A long, thin cover protects the rails of a robot's cross beam. Its two ends are screwed to upright posts, but only its edges touch them. Something must fill the space behind the screws; 800 are needed a year.

- The cover is a shallow channel with a 2 mm roof. Inside, the flat of the roof is 68 mm wide between sloping corners.
- The space between roof and post is 6 mm deep.
- Two M3 screws pass through at each end, 28 mm apart and centred in the channel.
- The screws lie 6 mm from the cover's end, and nothing should show beyond it.
- Screws are tightened by hand and must not dent the roof.

Without support, two M3 screws would pull the 2 mm roof in toward the post. One flat bar behind both screws carries their clamping straight through, and it is a single piece to hold during assembly where loose sleeves would be two.

I saw it from 6 mm flat bar in 6063, so the stock thickness is the gap and nothing needs milling. It is 67 mm long, which leaves 0.5 mm at each sloping corner, so its holes line up with the cover's. At 12 mm wide, with the holes on its middle line, it ends level with the cover. Two 3.4 mm holes, 28 mm apart, are drilled in a jig. It is the same either way up.

CAD program (CadQuery, mm):

```python
"""Cover spacer."""

import cadquery as cq

CLEAR = {3: 3.4, 4: 4.5, 5: 5.5, 6: 6.6}
X_COVER_BACK = 43
X_COVER_FRONT = 51
X_COVER_T = 2
X_COVER_SCREWS = [(x, y) for x in (-375, 375) for y in (-14, 14)]
SPACER_L, SPACER_W, SPACER_T = 67, 12, X_COVER_FRONT - X_COVER_T - X_COVER_BACK

result = (
    cq.Workplane("XY")
    .box(SPACER_L, SPACER_W, SPACER_T)
    .faces(">Z")
    .workplane(origin=(0, 0, 0))
    .pushPoints([(y, 0) for x, y in X_COVER_SCREWS if x > 0])
    .hole(CLEAR[3])
)
```
